Please design the front half of a toy robot's body: armoured chest, legs and feet. Datum: floor under the toy's middle, x left, y rear, z up, in mm.
- Base: two posts, 11 across, at (±15.5, −8.5) rise to z 65, with a 2.3 mm screw up through each at y −10.1. The soles lie at z 58.
- Back half: meets at y 0; its screws come forward at x 0, z 127 and x ±17.5, z 78.
- Arms: pegs of 9 mm across the body at z 141, borne from x ±22 in to ±18, each with an 11.4 flange and a hanging 6 mm lug inside, which reaches 9 from the peg's axis. They stop 67 degrees forward of hanging. A rubber pad, 2.6 × 4 × 2.2, rubs on each peg.
- Helmet: floor from z 149.5 to 151, opening 16.2 × 14.2.
- Six thin wires leave the left post's top by a 2.6 mm hole at y −6, and go up the left leg to neck and shoulders.

The worst load is 20 N sideways at z 172. Yearly need: 200,000.

The posts lie wholly in front of the seam, so I put both sockets in this half and keep them unsplit. The bore is 11.1 mm with a lead-in, 7 mm deep, tied to the toe by its surrounding block. The pull puts 20 × 114 / 2 = 1,140 N mm on each, which is a pressure of 6 × 1,140 / (11 × 7²) = 13 MPa at the socket's edge. ABS takes that, but the socket is short and needs a test.

Chest and legs are one ABS moulding with 1.5 mm walls, drawn forwards. Belt and breastplate bring that to 2.3 mm, and the shoulder bearings and the toes round their pockets are up to about 4 mm thick. A solid buckle would be 4 to 5 mm thick from its face to the hollow behind, and its face would sink. So I core it from behind to y −18.3, 1.5 mm inside its outline, which leaves a wall of 1.5 mm. Solid knee pads would be 3 to 4 mm thick and sink as well: they are cored from behind to y −12.2, which leaves 1.5 mm at their faces. Their sloping sides keep about 1.2 mm there, because the pads narrow upward and sides of 1.5 mm would leave the core no room near the top. The shoulder bearings and toes keep their thickness, so the skin over them can sink too: the first mouldings must show how much. The sockets run across that draw, so a slide from below forms them.

The shoulders are half bores of 9.2 mm. A pocket in each squeezes the rubber pad by 0.4 mm against the peg, and a rib inside meets the lug at the forward end of its swing. The neck is 16 mm wide and spreads by 2.5 mm on each side above the helmet's floor, so the helmet can't lift off. Belt and breastplate stand 0.8 mm proud as armour.

The part in FreeCAD (millimetres):

```python
"""Body front."""

from math import cos, hypot, radians, sin, tan

import FreeCAD as App
import Part
from FreeCAD import Vector

WALL = 1.5
PLAY = 0.2
DRAFT, CORE_DRAFT = 1.2, 0.6
SCREW_LONG = 8
PILOT_D, BOSS_D = 1.9, 5
SPIGOT = 1  # a boss enters its tube by SPIGOT
POST_X, POST_Y, POST_D = 15.5, -8.5, 11
POST_TOP_Z = 65  # each post runs 7 up into a socket in its foot
FOOT_SCREW_Y = POST_Y - 1.6
WIRE_HOLE_Y = POST_Y + 2.4
WIRE_HOLE_D = 3
SOLE_Z, NECK_Z = 58, 149
TORSO = [(99, -18.3, 18.3, 15, 11, 2.9), (103, -17.3, 17.3, 16, 11.5, 2.6), (108, -15.7, 15.7, 16.7, 11.5, 2.4),
         (113, -15.2, 15.2, 17, 11.5, 2.4), (119, -17.7, 17.7, 19, 12.5, 2.9), (127, -20.6, 20.6, 21, 14.5, 4), (134, -20.9, 20.9, 21.3, 15, 4.4),
         (141, -20.9, 20.9, 19.3, 14.5, 3.8), (146, -20.2, 20.2, 16.5, 13, 3.2), (NECK_Z, -18, 18, 13.5, 11, 2.8)]
LEG = [(64, 4.4, 26.6, 13, 16.5, 2.5), (73, 4.4, 26.6, 12.7, 17, 2.3), (78, 4.8, 26.3, 12, 16.5, 2.2), (83, 5.4, 25, 11.7, 14, 2.2),
       (88, 6, 23.3, 12, 9.5, 2.3), (92, 5.5, 21.8, 12.4, 8.5, 2.3), (99, 3.5, 17.3, 11, 8, 2.2), (103.5, 3, 14.5, 9.5, 7.5, 2.2)]
CROTCH, CROTCH_DEPTH = (11, 95.5), 12.5  # its width and lowest point
FOOT = [(SOLE_Z, 7, 24, 20.5, 12.5, 2.4), (60, 5.5, 25.5, 22.5, 14.5, 2.4), (64, 5.1, 25.9, 23, 15.3, 2.3), (68, 5.3, 25.7, 21, 15, 2.3),
        (72, 5.8, 25.2, 16, 14.5, 2.2), (75, 7, 24, 10, 14, 2.2), (78, 8, 23, 6.5, 13, 2.2)]
SOCKET_TOP_Z, TOE_POCKET = POST_TOP_Z + WALL, (7, 3.6, -17.2)  # the pocket's width, length and y
WAIST_LINE = [(10.5, 117.2), (20, 118.7)]
GREAVE_Z, GREAVE_SLOPE = 67.5, 27  # the shin's lower edge climbs over the instep
BELT_Z, BELT_H, RELIEF, CHEST_Y, BUCKLE_Y, BADGE_Z = 110, 5, 0.8, -23, -19.8, 133.3
BREASTPLATE = [(0, 116), (10, 118), (17, 123.5), (25, 129), (25, 147.4), (17, 147.4), (9.5, 139), (0, 139)]
SHIELD = [(0, 117.6), (8.8, 122), (14.3, 135.5), (10.8, 141.6), (0, 141.6)]
BADGE = [(7.2, 139.9), (9.4, 139.9), (11.9, 136), (10.9, BADGE_Z), (7.3, 127), (6, 127)]
CHEVRON = [(0, 119.5), (7.3, 122.4), (7.3, 123), (0, 123)]
BUCKLE = [(0, 103.3), (4.7, 107.3), (4.7, 114.3), (0, 114.3)]
HIP_PLATE = [(7.2, 106.4), (8, 100.5), (12.8, 100.5), (15.2, 106.4)]
KNEE_PAD = [(11.5, 89.5), (16.3, 89.5), (16.8, 92), (13, 98.2), (10, 98.2), (10.2, 92)]
KNEE_CORE = [(12.5, 91.1), (15, 91.1), (15.1, 91.7), (12.4, 96), (11.7, 96), (11.8, 92.4)]  # leaves the pad's sloping sides about 1.2 thick
KNEE_Y, ANKLE_Z, ANKLE_D = -13.7, 69, 15
NECK_W, NECK_L, NECK_EAR = 16, 14, 2.5
BODY_SCREWS = [(0, 127), (POST_X + 2, 78), (-POST_X - 2, 78)]
CHIN_Z = 149.5
SHOULDER_Z = 141
PAD_X = 22
ARM_SWING = 22
ARM_RANGE = 45
PEG_D = 9
PEG_IN_X = 18
LUG_W = 6
STOP_AT = 7.6
BRAKE_W, BRAKE_H, BRAKE_T, BRAKE_SQUEEZE = 2.6, 4, 2.2, 0.4  # a rubber pad rubs on each peg
LINE_W, LINE_DEPTH = 0.6, 0.35  # panel lines
UP, DOWN, FORE, AFT, LEFT = Vector(0, 0, 1), Vector(0, 0, -1), Vector(0, -1, 0), Vector(0, 1, 0), Vector(1, 0, 0)
SIDES = (1, -1)


def slope(angle):
    return tan(radians(angle))


def facing(at, way):
    """A placement at a point, with z along way; its x is the product's x, or y where it faces along x."""
    x_dir = AFT if abs(way.x) > 0.5 else LEFT
    return App.Placement(Vector(*at), App.Rotation(x_dir, way.cross(x_dir), way))


def seam_plane(y):
    """A placement for outlines in (x, z), facing out of the front half."""
    return facing((0, y, 0), FORE)


def ahead_of(y):
    """All the room in front of y."""
    return Part.makeBox(200, 100, 200, Vector(-100, y - 100, 0))


def turned(points, at, way):
    """Cones through points of (radius, height), stacked along way."""
    cones = []
    for (r1, low), (r2, high) in zip(points, points[1:]):
        cone = Part.makeCone(r1, r2, high - low, UP * low)
        cone.Placement = facing(at, way)
        cones.append(cone)
    return cones


def boss(places, way, d, length, draft=CORE_DRAFT):
    """Round features, d across at each place, that narrow along way (or widen, with a negative draft)."""
    if draft:
        return [cone for at in places for cone in turned([(d / 2, 0), (d / 2 - length * slope(draft), length)], at, way)]
    solids = []
    for at in places:
        solid = Part.makeCylinder(d / 2, length)
        solid.Placement = facing(at, way)
        solids.append(solid)
    return solids


def outline_of(points, radius=0, inset=0, z=0):
    """A polygon with rounded corners, then moved in by inset."""
    turn = sum(a[0] * b[1] - a[1] * b[0] for a, b in zip(points, [*points[1:], points[0]]))
    corners = [Vector(x, y, z) for x, y in points[::1 if turn > 0 else -1]]
    inward = [UP.cross(b - a).normalize() for a, b in zip(corners, corners[1:] + corners[:1])]
    moved = [p + (m + n) * ((radius or inset) / (1 + m.dot(n))) for p, m, n in zip(corners, inward[-1:] + inward, inward)]
    if not radius:
        return Part.makePolygon(moved + moved[:1])
    r = radius - inset
    arcs = [(c - m * r, c - (m + n).normalize() * r, c - n * r) for c, m, n in zip(moved, inward[-1:] + inward, inward)]
    edges = []
    for arc, following in zip(arcs, arcs[1:] + arcs[:1]):
        edges += [Part.Arc(*arc).toShape(), Part.LineSegment(arc[2], following[0]).toShape()]
    return Part.Wire(edges)


def drafted(loops, plane, length, draft=CORE_DRAFT, radius=0, inset=0):
    """Polygons with rounded corners, each extruded with draft from the plane."""
    solids = []
    for points in loops:
        base = outline_of(points, radius, inset)
        if draft:
            end = outline_of(points, radius, inset + length * slope(draft), length)
            solid = Part.makeLoft([base, end], True, True)
        else:
            solid = Part.Face(base).extrude(UP * length)
        solid.Placement = plane
        solids.append(solid)
    return solids


def rib(places, way, width, height, length, draft=CORE_DRAFT, radius=0):
    """Rectangular features that narrow along way."""
    x, y = width / 2, height / 2
    outline = [(-x, -y), (x, -y), (x, y), (-x, y)]
    return [solid for at in places for solid in drafted([outline], facing(at, way), length, draft, radius)]


def flipped(points):
    return [(-x, z) for x, z in points]


def symmetric(half):
    """The whole of an outline whose right half is given."""
    whole = half + flipped([p for p in half[::-1] if p[0]])
    return [p for a, p, b in zip(whole[-1:] + whole, whole, whole[1:] + whole) if not a[1] == p[1] == b[1]]


def slot(a, b, width):
    """A level face along a straight line, with round ends."""
    along = (b - a).normalize() * (width / 2)
    across = UP.cross(along)
    return Part.Face(Part.Wire([
        Part.LineSegment(a - across, b - across).toShape(),
        Part.Arc(b - across, b + along, b + across).toShape(),
        Part.LineSegment(b + across, a + across).toShape(),
        Part.Arc(a + across, a - along, a - across).toShape(),
    ]))


def pilots(places, way, depth, d=PILOT_D):
    """Blind holes for the tapping screws, with a lead-in."""
    return boss(places, way, d, depth) + boss(places, way, d + 0.5, 0.4, 40)


def flowing(rows, column, z):
    """A size between the rows, on a curve that never overshoots them."""
    heights, values = [row[0] for row in rows], [row[column] for row in rows]
    rates = [(b - a) / (q - p) for a, b, p, q in zip(values, values[1:], heights, heights[1:])]
    slopes = [rates[0], *(2 * p * q / (p + q) if p * q > 0 else 0 for p, q in zip(rates, rates[1:])), rates[-1]]
    k = min(max(sum(height <= z for height in heights) - 1, 0), len(rates) - 1)
    step = heights[k + 1] - heights[k]
    t = (z - heights[k]) / step
    return ((1 + 2 * t) * values[k] + t * step * slopes[k]) * (1 - t) ** 2 + ((3 - 2 * t) * values[k + 1] + (t - 1) * step * slopes[k + 1]) * t * t


def half_section(z, x0, x1, y0, y1, fullness, tilt):
    """Half a level outline, from its widest line at y0 out to y1, with draft at its sides. Fullness 2 is an ellipse, 4 nearly square."""
    middle, half, depth, handle = (x0 + x1) / 2, (x1 - x0) / 2, y1 - y0, (8 * 0.5 ** (1 / fullness) - 4) / 3
    lean = slope(DRAFT) * abs(depth) * handle
    poles = [(half, 0), (half - lean, handle), ((half - lean) * handle, 1), (0, 1)]
    quarters = [[Vector(middle + s * u, y0 + depth * v, z + tilt * abs(depth) * v) for u, v in poles][::s] for s in SIDES]
    edges = []
    for quarter in quarters:
        curve = Part.BezierCurve()
        curve.setPoles(quarter)
        edges.append(curve.toShape())
    edges.append(Part.LineSegment(quarters[1][-1], quarters[0][0]).toShape())
    return Part.Wire(edges)


def limb(rows, inset=0.0):
    """The front half of the torso, the left leg or the left foot, inset from its skin. An inset half reaches past the seam."""
    low, high, past = rows[0][0] + abs(inset), rows[-1][0] - abs(inset), max(inset, 0) / 3
    sections, count = [], round((high - low) / 6) + 5
    for k in range(count + 1):
        z, sizes = low + (high - low) * k / count, []
        for column, inward in ((1, 1), (2, -1), (3, -1)):
            rate = (flowing(rows, column, z + 1) - flowing(rows, column, z - 1)) / 2
            sizes.append(flowing(rows, column, z) + inward * inset * hypot(1, rate))
        sections.append(half_section(z, sizes[0], sizes[1], past, -sizes[2], flowing(rows, 5, z), slope(DRAFT) * (1 - 2 * k / count)))
    form = Part.makeLoft(sections, True, False, False, 8)
    back = max(form.Faces, key=lambda face: face.CenterOfMass.y)
    return form.fuse(back.extrude(AFT)).common(ahead_of(past))  # trimmed to a true plane at its back


def body_form(inset=0.0):
    """The front half of the torso with both legs; each shin overhangs its foot."""
    above = Part.makeBox(200, 200, 200, Vector(-100, -100, 0))
    above.Placement = App.Placement(Vector(0, 0, GREAVE_Z + inset), App.Rotation(LEFT, -GREAVE_SLOPE))
    leg = limb(LEG, inset).common(above)
    foot = limb(FOOT, inset).cut(above)
    left = leg.fuse(foot).removeSplitter()
    right = left.mirror(Vector(0, 0, 0), LEFT)
    wide, low, past = CROTCH[0] / 2 - inset, CROTCH[1] + inset, max(inset, 0) / 3
    crotch = symmetric([(wide - 2.6, low), (wide + 1.4, low + 5.6), (0, low + 5.6)])
    crotch = drafted([crotch], seam_plane(past), CROTCH_DEPTH - inset + past, draft=DRAFT)
    return limb(TORSO, inset).fuse([left, right, *crotch]).removeSplitter()


def sole_holes():
    """In each sole: the post's socket with its lead-in, the screw's pilot and a pocket that cores the toe; in the left one a hole for the wires."""
    seats, (wide, long, y) = [(s * POST_X, POST_Y, POST_TOP_Z) for s in SIDES], TOE_POCKET
    holes = boss(seats, DOWN, POST_D + PLAY / 2, POST_TOP_Z - SOLE_Z + 1, -CORE_DRAFT)
    holes += boss([(x, POST_Y, SOLE_Z + 0.7) for x, _, _ in seats], DOWN, POST_D, 1.6, -25)
    holes += boss([(x, FOOT_SCREW_Y, z) for x, _, z in seats], UP, PILOT_D, SCREW_LONG - 0.8)
    holes += rib([(x, y, SOLE_Z - 1) for x, _, _ in seats], UP, wide, long, POST_TOP_Z - SOLE_Z + 0.5, radius=1.6)
    holes += boss([(POST_X, WIRE_HOLE_Y, POST_TOP_Z)], UP, WIRE_HOLE_D, 3, 0)
    return holes


# belt, hip plates and breastplate stand proud of the skin
belt = [(-20, BELT_Z - BELT_H / 2), (20, BELT_Z - BELT_H / 2), (20, BELT_Z + BELT_H / 2), (-20, BELT_Z + BELT_H / 2)]
plates = drafted([belt, symmetric(BREASTPLATE), HIP_PLATE, flipped(HIP_PLATE)], seam_plane(1), 30, draft=0)
proud = limb(TORSO, -RELIEF)
body = body_form().fuse([proud.common(plate) for plate in plates]).removeSplitter()

armour = drafted([symmetric(SHIELD)], seam_plane(CHEST_Y + 5), 5, draft=6, radius=1.5)
core = [(4 * cos(radians(a)), BADGE_Z + 3.4 * sin(radians(a))) for a in range(0, 360, 60)]
upper = [(3.2, 136.8), (4.9, BADGE_Z + 0.4), (11, BADGE_Z + 0.4), *BADGE[2::-1]]
lower = [(3.2, 129.8), BADGE[5], BADGE[4], (10.7, BADGE_Z - 0.4), (4.9, BADGE_Z - 0.4)]
facets = [core, upper, lower, flipped(upper), flipped(lower), symmetric([(2.4, 137.1), (6, BADGE[0][1])]), symmetric([(4.9, BADGE[5][1]), (2.4, 129.5)])]
armour += drafted([*facets, symmetric(CHEVRON)], seam_plane(CHEST_Y), 0.35, draft=0)  # armour facets, in relief
armour += drafted([symmetric(BUCKLE)], seam_plane(BUCKLE_Y + 3.6), 3.6, draft=4, radius=0.8)
armour += drafted([symmetric([(0, 106), (2.8, 108.2), (2.8, 111.5), (0, 111.5)])], seam_plane(BUCKLE_Y), 0.35, draft=0)
armour += drafted([KNEE_PAD, flipped(KNEE_PAD)], seam_plane(KNEE_Y + 5), 5, draft=8, radius=1)
body = body.fuse(armour).removeSplitter()

# toe cap vents and the line under the ribs
grooves = rib([(s * POST_X + dx, -25, 67.5) for s in SIDES for dx in (-2.5, 2.5)], AFT, 1.1, 2.8, 9, draft=0, radius=0.4)
for a, b in (WAIST_LINE, flipped(WAIST_LINE)):
    line = slot(Vector(*a), Vector(*b), LINE_W).extrude(UP * 20)
    line.Placement = seam_plane(-3)
    grooves.append(line)
bottom = body_form(LINE_DEPTH)
body = body.cut([groove.cut(bottom) for groove in grooves])

# shoulder pads and ankle discs, halved by the seam; the discs are slightly coned
rounds = []
for s in SIDES:
    rounds += boss([(s * (PAD_X - 3), 0, SHOULDER_Z)], LEFT * s, 14.4, 3, draft=15)
    for x, way in ((LEG[0][1] + 1.3, -s), (LEG[0][2] - 1.3, s)):
        rounds += turned([(ANKLE_D / 2 + 0.7, 0), (ANKLE_D / 2 - 0.7, 1.9), (0, 2.4)], (s * x, 0, ANKLE_Z), LEFT * way)
front = ahead_of(0)
ear_z = CHIN_Z + WALL + PLAY / 2
neck = [(NECK_W / 2, NECK_Z - 1), (NECK_W / 2, ear_z), (NECK_W / 2 + NECK_EAR, ear_z), (NECK_W / 2 + NECK_EAR, ear_z + 1.6), (0, ear_z + 1.6)]
neck = drafted([symmetric(neck)], seam_plane(0), NECK_L / 2)  # the helmet closes under its ears
body = body.fuse([part.common(front) for part in rounds] + neck).removeSplitter()

# the room inside, less its bosses and ribs
cores = drafted([symmetric(SHIELD)], seam_plane(CHEST_Y + 9), 9 - WALL, draft=DRAFT, radius=3, inset=2.4)
cores += drafted([symmetric(BUCKLE)], seam_plane(BUCKLE_Y + 6), 6 - WALL, draft=DRAFT, radius=2, inset=WALL)  # buckle and knee pads are cored, so that their faces don't sink
cores += drafted([KNEE_CORE, flipped(KNEE_CORE)], seam_plane(KNEE_Y + 5), 5 - WALL, draft=DRAFT)
room = body_form(WALL).fuse(cores).removeSplitter()

inner = boss([(x, 1, z) for x, z in BODY_SCREWS], FORE, BOSS_D, 26, -CORE_DRAFT)
inner += rib([(s * (PEG_IN_X + 2.5), -19, SHOULDER_Z) for s in SIDES], AFT, 5.4, 16, 20)  # shoulder bearings
lean = radians(ARM_RANGE + ARM_SWING)
stop_y, stop_z = STOP_AT * sin(lean) + LUG_W / 2 * cos(lean), SHOULDER_Z - STOP_AT * cos(lean) + LUG_W / 2 * sin(lean)
inner += rib([(s * (PEG_IN_X - 0.4), -stop_y - 18, stop_z + 1.42) for s in SIDES], AFT, 5, 3.2, 18)  # arm stops
inner += rib([(s * POST_X, -28, SOLE_Z + 1.4) for s in SIDES], AFT, 15.6, 2.4, 29)  # sole pads
for s in SIDES:  # the posts' sockets, tied to the toes
    socket = slot(Vector(s * POST_X, POST_Y - 20, SOLE_Z), Vector(s * POST_X, POST_Y, SOLE_Z), POST_D + 3.8).extrude(UP * 10)
    tie = rib([(s * POST_X, -28, SOCKET_TOP_Z - 3.7)], AFT, POST_D + 3.6, 7.8, 28 + POST_Y + POST_D / 2 + 1.6)[0]
    inner.append(socket.common(tie))
inner += rib([(s * POST_X, -28, SOCKET_TOP_Z + 2.9) for s in SIDES], AFT, 4.6, 8, 28 + FOOT_SCREW_Y + 2.05)  # bars for the foot screws
for part in inner:
    room = room.cut(part)
body = body.cut(room)

openings = rib([(0, 1, NECK_Z + 1)], FORE, NECK_W - 2 * WALL, 10, NECK_L / 2 + 1 - WALL)
openings += boss([(-PAD_X - 1, 0, SHOULDER_Z)], LEFT, PEG_D + PLAY, 2 * PAD_X + 2, 0)  # bearings of the arms' pegs
openings += rib([(s * (PEG_IN_X + BRAKE_W / 2 - 0.1), 0, SHOULDER_Z) for s in SIDES], FORE, BRAKE_W + 0.6, BRAKE_H + 0.3, PEG_D / 2 + BRAKE_T - BRAKE_SQUEEZE)  # pockets of the pads
for part in openings:
    body = body.cut(part)

body = body.fuse(boss([(x, 0, z) for x, z in BODY_SCREWS], AFT, BOSS_D, SPIGOT, draft=6))
chest, *shins = [(x, SPIGOT, z) for x, z in BODY_SCREWS]
for hole in pilots([chest], FORE, 15) + pilots(shins, FORE, 12) + sole_holes():
    body = body.cut(hole)

result = body.removeSplitter()
Part.show(result)
```
